A spring-loaded pin in a hand knob drops into notches and keeps the knob from loosening. I'm after the finger grip on top of that pin: pull it up, turn it a quarter, and the pin should stay out until it's turned back.

Heights are from the knob's top face. The pin ends in an M4 thread, from 3.2 mm below the face to 4 mm above it. Round it, the knob has a slot 14 x 6.4 mm and 3.2 mm deep. The pin can lift 4 mm and is free of the notches after 1.5 mm. The spring pushes down with 11.5 N at rest and 21.6 N when lifted.

The whole knob shakes at 55 g, and the spring must beat the inertia three times over. The pin weighs 3.4 g, which leaves you 3.5 g. There's 15 mm of room above the knob. 300 a year.

Three times the inertia is what settles the material. In aluminium the cap weighs 2.8 g; the same shape in steel would be about 8 g and over the limit. It is turned from 6061 bar, with two flats milled at the foot.

Those flats leave a tongue 6 mm wide that drops into the knob's slot. Lifted and turned a quarter, the tongue stands across the slot on the knob's face and holds the pin 3.2 mm up, clear of its notches. The tongue is 3.7 mm high, 0.5 more than the slot's depth, so the round part doesn't touch the knob when the pin is down.

The grip is 12 mm across and ends 8.8 mm above the knob, or 12 mm when parked. The M4 thread runs right through. Medium thread lock keeps the cap from unscrewing as it is turned and shaken.

The part in FreeCAD (millimetres):

```python
"""Lock cap. Lifted and turned, its tongue stands on the knob and parks the pin.

z = 0 is the tongue's foot, 3.2 mm below the knob's top face when the pin is down.
"""

import FreeCAD as App
import Part
from FreeCAD import Vector

LEAD_IN = 0.6
KNOB_SLOT = 3.2
LOCK_D = 4
LOCK_CAP_D = 12
LOCK_CAP_H = 12
LOCK_TONGUE = 6
TONGUE_H = KNOB_SLOT + 0.5

cap = Part.makeCylinder(LOCK_CAP_D / 2, LOCK_CAP_H)
top_edges = [e for e in cap.Edges if abs(e.CenterOfMass.z - LOCK_CAP_H) < 1e-6]
cap = cap.makeChamfer(LEAD_IN, top_edges)
cap = cap.cut(Part.makeCylinder(LOCK_D / 2, LOCK_CAP_H + 2, Vector(0, 0, -1)))

for side in (-1, 1):
    corner = Vector(-LOCK_CAP_D / 2, side * LOCK_TONGUE - LOCK_TONGUE / 2, 0)
    cap = cap.cut(Part.makeBox(LOCK_CAP_D, LOCK_TONGUE, TONGUE_H, corner))

result = cap.removeSplitter()
Part.show(result)
```
